- Joins a breaker's wire terminal to the lead of its coil; 4 A continuous, 6 kA for an instant.
- Datum: terminal screw axis, x inward; heights from the face on which the wire is clamped; w sideways from the pole's centre plane.
- Clamp: x −4 to 4, about 2,000 N. The wire lies on top, a comb pin 4 x 1.5 mm underneath. The cage's floor is flat over 6.8 mm of width.
- Housing partition: x 4.3 to 5.5, with a passage 7 mm wide and 1.1 mm high.
- Housing rib: x 8.6 to 9.8, rising to height 2.
- Coil lead: Ø0.9, underside at height 4.1, axis at w +4.6, arriving from the coil and ending at x 9.9.
- Housing wall at x 13.3.
- Pulling on the wire must not load the coil lead.
- 2,000,000 a year.

Copper strip of 1 mm fits the 1.1 mm passage and carries the current easily: 6.8 mm² for 4 A. It is blanked and bent in a progressive die, then tin plated for the wire joint.

Through the clamp and partition the tongue is 6.8 mm wide, so it lies on the flat of the cage's floor. It runs to x −5.5, past the clamp. Behind the partition it rises 4.1 mm and turns inward again, which brings its upper face right under the coil lead.

The lead lies off centre, so the tongue is widened on that side only, to w 5.5. The step where the widening starts stands 0.1 mm behind the partition and catches on it when the wire is pulled. The riser stands 0.1 mm from the rib and stops against it when the wire is pushed. The joint with the lead is thus spared both ways. All bends have an inner radius of one thickness.

The model, in build123d:

```python
"""Line tongue, drawn in the pole's frame: X runs outward, so the brief's x is 34.5 - X; its heights are Y - 24.5, and its w is Z."""

from build123d import *

MODULE = 17.5
PIN_PLAY = 0.1
SIDE = MODULE / 2
RAIL_FACE = 5.5
SHOULDER = RAIL_FACE + 44
END = 43
TONGUE_V = 24
TONGUE_T = 1
TONGUE_TIP = 40
PARTITION = 29
CAGE_W = 8.4
CAGE_R = 0.8
TONGUE_W, TONGUE_NECK = CAGE_W - 2 * CAGE_R, PARTITION - PIN_PLAY  # it lies on the flat of the cage's floor
LINE_TONGUE, LINE_W = [(TONGUE_TIP, TONGUE_V), (26.5, TONGUE_V), (26.5, 28.1), (21.3, 28.1)], 5.5
CUT = Mode.SUBTRACT


def outline(points):
    """A face from corners (u, v) or (u, v, radius)."""
    corners = [tuple(p) for p in points]
    face = Face(Wire.make_polygon([c[:2] for c in corners]))
    for u, v, *radius in corners:
        if any(radius):
            face = face.fillet_2d(radius[0], [face.vertices().sort_by_distance((u, v, 0))[0]])
    return face


def oblong(u0, v0, u1, v1, radius=0):
    return outline([(u0, v0, radius), (u1, v0, radius), (u1, v1, radius), (u0, v1, radius)])


def block(face, start, end, draft=0, plane=Plane.XY):
    """A face drawn out from start to end along the plane's normal; with draft it narrows on the way."""
    way = plane.z_dir * (end - start)
    solid = Solid.extrude(plane.offset(start) * face, way)
    walls = [f for f in solid.faces() if abs(f.normal_at().dot(plane.z_dir)) < 0.5]
    return solid.draft(walls, Plane(plane.z_dir * start, z_dir=way), draft) if draft else solid


def prism(face, start, end, draft=0, mode=Mode.ADD, plane=Plane.XY):
    add(block(face, start, end, draft, plane), mode=mode)


def strip(path, thickness, width, radius=None):
    """Sweeps a bent strip along its middle line."""
    with BuildLine() as middle:
        FilletPolyline(path, radius=(radius or thickness) + thickness / 2)
    start = Plane(path[0], x_dir=(0, 0, 1), z_dir=Vector(path[1]) - path[0])
    sweep(Face.make_rect(width, thickness, start), middle.wire())


path = LINE_TONGUE
reach = LINE_W
end = 1

with BuildPart() as piece:
    strip(path, TONGUE_T, 2 * reach)
    prism(oblong(end * TONGUE_NECK, 0, end * END, SHOULDER), end * TONGUE_W / 2, end * SIDE, mode=CUT)
    prism(oblong(0, 0, end * END, SHOULDER), -end * TONGUE_W / 2, -end * SIDE, mode=CUT)

result = piece.part
```
